Design the wall of a putty container that rides in a robot and is taken out for washing.

Datum: the top face of its base, a stainless plate 420 mm square and 3 mm thick, at the plate's centre. The wall stands on the base and carries a 2 mm stainless lid. A pump sits on the lid, under a roof, so the wall's top may be no higher than 605 mm.

It must hold 70 L of putty, 1200 N, with at least 40 mm of free height below the lid. A drain valve with a 32 mm round neck goes through the wall toward the rear, its centre 20 mm above the datum, so that little is left behind.

Water-based putty and latex paint stay in it overnight, and it is scraped clean. 60 a year.

A round wall has no corners for putty to dry in, and it stays in shape under pressure without ribs. On a 420 mm base I take 410 mm outside, which leaves a 5 mm ledge for the weld.

With 1.5 mm sheet the bore is 407 mm, so 70 L stands 538 mm high. A wall of 590 mm leaves 52 mm free under the lid and keeps below the height limit.

The putty's pressure at the bottom is only about 9 kPa. That makes 0.009 × 205 / 1.5 = 1.2 MPa of hoop stress, so scraping and handling decide the thickness. Stainless 304 doesn't rust under wet putty, and it welds to the base and lid, which are stainless too.

The sheet is laser-cut, rolled and seam welded. The drain's hole is 32.5 mm, centred 20 mm up, and leaves almost 4 mm of wall below it.

The part in CadQuery (millimetres):

```python
"""Barrel shell."""

import cadquery as cq

BARREL_D = 410
BARREL_H = 590
BARREL_T = 1.5
DRAIN_D = 32
DRAIN_Z = 20

shell = cq.Workplane("XY").circle(BARREL_D / 2).circle(BARREL_D / 2 - BARREL_T).extrude(BARREL_H)
drain = (
    cq.Workplane("YZ", origin=(-BARREL_D / 2, 0, DRAIN_Z))
    .circle((DRAIN_D + 0.5) / 2)
    .extrude(10)
)

result = shell.cut(drain)
```
